- Turns a shaft's rotation into the 4 mm stroke that rocks one leg of a walking toy. Four sit side by side on the shaft.
- Shaft: steel hexagon, 2.5 mm across flats, 150 rpm. The piece must hold on it without slip or extra parts.
- Link: a nylon ring with an 8.6 mm bore, 1.4 mm thick, which runs on this piece.
- Stack: four pieces with their links share 10.0 mm between two fixed hubs. Neighbouring links must not rub.
- Timing: pieces stand at 60 or 240 degrees from one flat-to-flat direction of the shaft. The left pair and the right pair face opposite ways.
- Load: 32 N along the link when a child twists the leg; greased.
- Quantity: 400,000 a year.

A 4 mm stroke means a disc set 2 mm off the shaft's axis. The disc is 8.4 mm across and runs in the link's ring with 0.2 mm of play. At its thinnest it leaves 0.9 mm of plastic beside the hexagon hole.

Acetal runs well against nylon and is stiff enough to hold a press fit. The hole is 2.42 mm across flats, so it grips the 2.5 mm shaft. Both timing angles are multiples of 60 degrees, so one moulding serves all four legs and is simply turned over for the other side.

Each piece is 2.4 mm thick, and four take 9.6 of the 10.0 mm. A 9.8 mm flange, 0.8 mm thick, keeps neighbouring links apart and leaves 1.6 mm for the 1.4 mm ring. Pressure under the link is 32 / (8.4 x 1.4) = 2.7 MPa. The tool parts at the flange and opens straight.

CAD program (FreeCAD, mm):

```python
"""Eccentric."""

import math
import FreeCAD as App
import Part
from FreeCAD import Vector

TIGHT = 0.08
THROW = 2
ECCENTRIC_R = 4.2
LINK_T = 1.4
LAYER = 2.4
HEX = 2.5


def polar(start, length, angle):
    return start[0] + length * math.cos(math.radians(angle)), start[1] + length * math.sin(math.radians(angle))


def post(at, z0, z1, d):
    return Part.makeCylinder(d / 2, z1 - z0, Vector(*at, z0))


def hex_hole(z0, z1, at=(0, 0), flats=HEX - TIGHT):
    corners = [Vector(*polar(at, flats / math.sqrt(3), 60 * k + 30), z0) for k in range(6)]
    return Part.Face(Part.makePolygon(corners + corners[:1])).extrude(Vector(0, 0, z1 - z0))


part = post((THROW, 0), 0, LAYER - LINK_T - 0.2, 2 * ECCENTRIC_R + 1.4)
part = part.fuse(post((THROW, 0), 0, LAYER, 2 * ECCENTRIC_R)).removeSplitter()
part = part.cut(hex_hole(-1, LAYER + 1))

result = part
Part.show(result)
```
